Please design the housing for the cable socket at the rear of a linear slide's motor cover. The cover's end is a flat face, 58 wide and 56 high. Positions are from the motor's axis, seen from the rear with the slide pointing away.

Two pilot holes for 2.9 mm tapping screws, 8 deep, are at (-11.6, +16.6) and (+11.6, -16.6). The screws are 22 long and need about 6 mm of bite. Wires come through a window from -11 to +6 across and 10 up and down.

The socket looks to the right. It is 17 long, measured from the flat face, and has a groove round its top and bottom, from 12.6 to 15 mm right of the axis. In the groove it is 19.5 high; the inner flange is 22 high and the outer one 24. The inner flange reaches in to 7 mm right of the axis. It carries only its plug and cable.

Indoors, 5,000 a year, with a flame-retardant material.

A closed hood with one open side is a moulding, here in PC-ABS V0 with 2 mm side walls. It is 30 mm wide, 40 mm high and 24 mm long, and opens toward the motor cover.

The socket has flanges on both sides of the wall, so it must slide in from the rim. The window is therefore open there and 17.1 mm long. It is 19.6 mm high at its closed end and widens to 21.4 mm at the rim. That gives the mould's core and cavity 3° where they shut on each other, and the 22 mm inner flange still covers the gap. Once the hood is screwed on, the flat face keeps the socket in.

The screws pass through 16 mm of boss, which leaves 6 mm of a 22 mm screw for the pilot holes. Notches behind the bosses let the heads in from the rear. The room inside steps round both bosses and leaves the middle free for the wires.

CAD program (CadQuery, mm):

```python
"""Cable outlet. x runs to the right and z up, with the motor's axis at x = 0, z = 30. The cover's flat face is y = 0, and the hood runs back from it to y = -24."""

import math
import cadquery as cq

SIDES = (-1, 1)
SLIDER_H = 59.5  # height of the cylinder that rounds the rear; it need only pass the hood's top, at 50
AXIS_H = 30  # height of the motor's axis
PLASTIC_WALL = 2
OUTLET_W, OUTLET_L, OUTLET_T = 30, 24, 40
OUTLET_SCREWS = [(s * 11.6, AXIS_H - s * 16.6) for s in SIDES]
OUTLET_BOSS_L = 16
INLET_L = 17


def across(x, y, h):
    """A workplane across y, centred on x and height h: its x is x, its y is height."""
    return cq.Workplane("XZ", origin=(x, y, h))


def oblong(width, height, r):
    """A rectangle with rounded corners."""
    return cq.Sketch().rect(width, height).vertices().fillet(r)


def figure(plane, corners):
    """Draws an outline of square corners (x, y, radius) on a workplane."""
    points = [cq.Vector(x, y, 0) for x, y, r in corners]
    for i, (x, y, r) in enumerate(corners):
        p = points[i]
        back = (points[i - 1] - p).normalized() * r
        ahead = (points[(i + 1) % len(points)] - p).normalized() * r
        start, end = p + back, p + ahead
        middle = p + (back + ahead) * (1 - math.sqrt(0.5))
        plane = plane.lineTo(start.x, start.y) if i else plane.moveTo(start.x, start.y)
        plane = plane.threePointArc((middle.x, middle.y), (end.x, end.y))
    return plane.close()


def outlet_room():
    """The room that a core leaves: a drafted prism, rounded at its floor."""
    w, x, t = PLASTIC_WALL, OUTLET_W / 2, OUTLET_T / 2
    a, b = OUTLET_SCREWS[1][0] - 5, OUTLET_SCREWS[0][1] - AXIS_H - 5  # it steps round the two screws
    corners = [(w - x, w - t, 1.5), (a, w - t, 1.5), (a, -b, 4), (x - w, -b, 1), (x - w, t - w, 1.5), (-a, t - w, 1.5), (-a, b, 4), (w - x, b, 1)]
    room = figure(across(0, 0, AXIS_H), corners).extrude(OUTLET_L - w - 0.8, taper=1)
    return room.faces("<Y").edges().fillet(0.6)


OUTLET_WINDOW_T, OUTLET_WINDOW_L = 19.6, INLET_L + 0.1  # height at its closed end, and length
SHUT_OFF = 3  # degrees, where the mould's core shuts on its cavity


def outlet_window():
    """The socket's window, which widens toward the rim behind the socket's flanges."""
    half = OUTLET_WINDOW_T / 2 + OUTLET_WINDOW_L * math.tan(math.radians(SHUT_OFF))
    return (
        across(OUTLET_W / 2 - PLASTIC_WALL / 2, 0, AXIS_H)
        .rect(3 * PLASTIC_WALL, 2 * half)
        .extrude(OUTLET_WINDOW_L, taper=SHUT_OFF)
    )


dome = 100
outlet = (
    across(0, 0, AXIS_H)
    .placeSketch(oblong(OUTLET_W, OUTLET_T, 2.5))
    .extrude(OUTLET_L + 1, taper=1)
    .intersect(cq.Workplane("XY", origin=(0, dome - OUTLET_L, 0)).circle(dome).extrude(SLIDER_H))
    .faces("<Y")
    .edges()
    .fillet(1.8)
    .cut(outlet_room())
)
for (u, h), s in zip(OUTLET_SCREWS, SIDES):
    # notches for the screw heads
    notch = across(u + s * 2.5, -OUTLET_BOSS_L, h - s * 2.5).placeSketch(oblong(11, 11, 3)).extrude(OUTLET_L, taper=-1)
    hole = cq.Solid.makeCone(3.5 / 2, 3.2 / 2, OUTLET_BOSS_L, cq.Vector(u, 0, h), cq.Vector(0, -1, 0))
    outlet = outlet.cut(notch).cut(cq.Workplane(obj=hole))

result = outlet.cut(outlet_window())
```
